This part carries most of a robot's electronics above and around its battery, and should go in as one unit, built up on the bench. 1,000 a year.

Heights are from the floor; the rest is from the robot's centre, x to its left and y to its rear. Two steel uprights have inner faces at x = ±98 mm, with 4.5 mm holes at y = ±65, height 211. The battery and its holder reach 192 mm high, and 98 mm to front and rear; the holder is 76 mm wide there, and beside it the battery reaches 94 mm. Below 112 mm the holder's feet run out further. The battery's lead rises behind it at x = 60.

To mount: a computer, 600 g, 124 by 96 by 38 mm, with M4 holes 136 by 70 mm; a motor driver, 400 g, 124 by 70 by 31 mm, with M4 holes 138 by 50 mm, which sheds its heat through its back; a power board 132 by 76 mm, which wants to face the rear; and a control board 84 by 54 mm. Both boards have M3 holes 4.5 mm from their edges. The deck above is at 259 mm. A cable bundle runs from front to rear along the right side.

The battery takes the middle, so the electronics go over and around it on a saddle. The computer and control board lie on top, at 200 mm. The driver hangs on a front apron and the power board on a rear one. The driver and the power board then face outward, within reach.

The load is little more than 1 kg, so stiffness hardly matters; the driver's heat does. Aluminium 5052 conducts it more than twice as well as steel and folds without cracking. It stays bare, so no paint lies between driver and sheet. It is 2 mm thick, laser cut and folded.

The aprons' inner faces are 100 mm from the centre, 2 mm off the battery's holder. The driver's clinch nuts stand 2 mm proud of that face, but at x = ±69 they pass beside the holder, 4 mm off the battery. The rear one stops at x = 52, short of the battery's lead. Two cheeks fold up against the uprights and take screws from outside, so the loaded tray drops in from above. The cheeks are 195 ± 0.5 mm across outside, because 196 mm, exactly the gap between the uprights, would leave nothing for folding tolerance or paint. The screws close the gap, at most 0.75 mm a side. Holes are sized for clinch nuts and standoffs, because 2 mm of aluminium is too thin for threads. Two pairs of slots on the right hold cable ties.

CAD program (FreeCAD, mm):

```python
"""Electronics tray. Saddle over the battery: the driver on its front apron, the power board on the rear one."""

import FreeCAD as App
import Part
from FreeCAD import Vector

SHEET_T = 2
UPRIGHT_X = 98
CHEEK_GAP = 0.5  # on each side, for folding tolerance and paint; the screws close it
TRAY_TOP, TRAY_L, TRAY_LOW = 200, 204, 112
TRAY_FRONT, TRAY_REAR = (-80, 80), (-90, 52)  # x limits of its two aprons
TRAY_SCREW_Y, TRAY_SCREW_Z = 65, 211
TIE_SPOTS = [(-83, -68), (-83, 52)]
COMPUTER_Y = -14
COMPUTER_SCREWS = (136, 70)
DRIVER_Z = 148
DRIVER_SCREWS = (138, 50)
PCB_EDGE = 4.5
POWER_PCB, POWER_PCB_AT = (132, 76), (-19, 154)
CONTROL_PCB, CONTROL_PCB_AT = (84, 54), (-28, 66)
CLINCH_HOLE = {3: 4.2, 4: 5.4, 6: 8.7}
SIDES = (1, -1)
X, Y, Z = Vector(1, 0, 0), Vector(0, 1, 0), Vector(0, 0, 1)


def corners(size, at=(0, 0)):
    return [(at[0] + i * size[0] / 2, at[1] + j * size[1] / 2) for i in SIDES for j in SIDES]


def pcb_holes(size, at=(0, 0)):
    return corners((size[0] - 2 * PCB_EDGE, size[1] - 2 * PCB_EDGE), at)


def bent_sheet(outside, inside, thickness, length):
    """Folded sheet between these outside and inside corners; the inside radius is one thickness."""
    outline = outside + inside[::-1]
    sheet = Part.Face(Part.makePolygon(outline + outline[:1])).extrude(length)
    for points, radius in ((outside, 2 * thickness), (inside, thickness)):
        middles = [p + length * 0.5 for p in points[1:-1]]
        bends = [e for e in sheet.Edges if any((e.CenterOfMass - m).Length < 1e-4 for m in middles)]
        sheet = sheet.makeFillet(radius, bends)
    return sheet


def slot(length, width, height, at):
    """Upright slot cutter, long along y, centred on its base."""
    r, h = width / 2, (length - width) / 2
    a, b, c, d = Vector(r, -h, 0), Vector(r, h, 0), Vector(-r, h, 0), Vector(-r, -h, 0)
    wire = Part.Wire([
        Part.LineSegment(a, b).toShape(),
        Part.Arc(b, Vector(0, h + r, 0), c).toShape(),
        Part.LineSegment(c, d).toShape(),
        Part.Arc(d, Vector(0, -h - r, 0), a).toShape(),
    ])
    return Part.Face(wire).extrude(Vector(0, 0, height)).translated(at)


half = SHEET_T / 2
top, apron, cheek = TRAY_TOP - half, TRAY_L / 2 - half, UPRIGHT_X - CHEEK_GAP - half
faces = (
    (Z, 4, [Vector(x, y, top) for x, y in corners(COMPUTER_SCREWS, (0, COMPUTER_Y))]),
    (Z, 3, [Vector(x, y, top) for x, y in pcb_holes(CONTROL_PCB, CONTROL_PCB_AT)]),
    (Y, 4, [Vector(x, -apron, z) for x, z in corners(DRIVER_SCREWS, (0, DRIVER_Z))]),
    (Y, 3, [Vector(x, apron, z) for x, z in pcb_holes(POWER_PCB, POWER_PCB_AT)]),
    (X, 4, [Vector(s * cheek, t * TRAY_SCREW_Y, TRAY_SCREW_Z) for s in SIDES for t in SIDES]),
)

y0 = -(TRAY_SCREW_Y + 15)
across = []
for d in (half, -half):
    x, z = cheek + d, top - d
    across.append([Vector(-x, y0, TRAY_SCREW_Z + 8), Vector(-x, y0, z),
                   Vector(x, y0, z), Vector(x, y0, TRAY_SCREW_Z + 8)])
tray = bent_sheet(across[0], across[1], SHEET_T, Vector(0, -2 * y0, 0))

aprons = []
for side, (x0, x1) in ((-1, TRAY_FRONT), (1, TRAY_REAR)):
    outside, inside = [
        [Vector(x0, 0, top + d), Vector(x0, side * (apron + d), top + d), Vector(x0, side * (apron + d), TRAY_LOW)]
        for d in (half, -half)
    ]
    aprons.append(bent_sheet(outside, inside, SHEET_T, Vector(x1 - x0, 0, 0)))
tray = tray.multiFuse(aprons).removeSplitter()

cutters = []
for axis, thread, spots in faces:
    for spot in spots:
        cutters.append(Part.makeCylinder(CLINCH_HOLE[thread] / 2, 2 * SHEET_T, spot - axis * SHEET_T, axis))
# bridges for cable ties
for x, y in TIE_SPOTS:
    for s in SIDES:
        cutters.append(slot(7, 2.5, 2 * SHEET_T, Vector(x + s * 3.5, y, top - SHEET_T)))
tray = tray.cut(Part.makeCompound(cutters))

result = tray
Part.show(result)
```
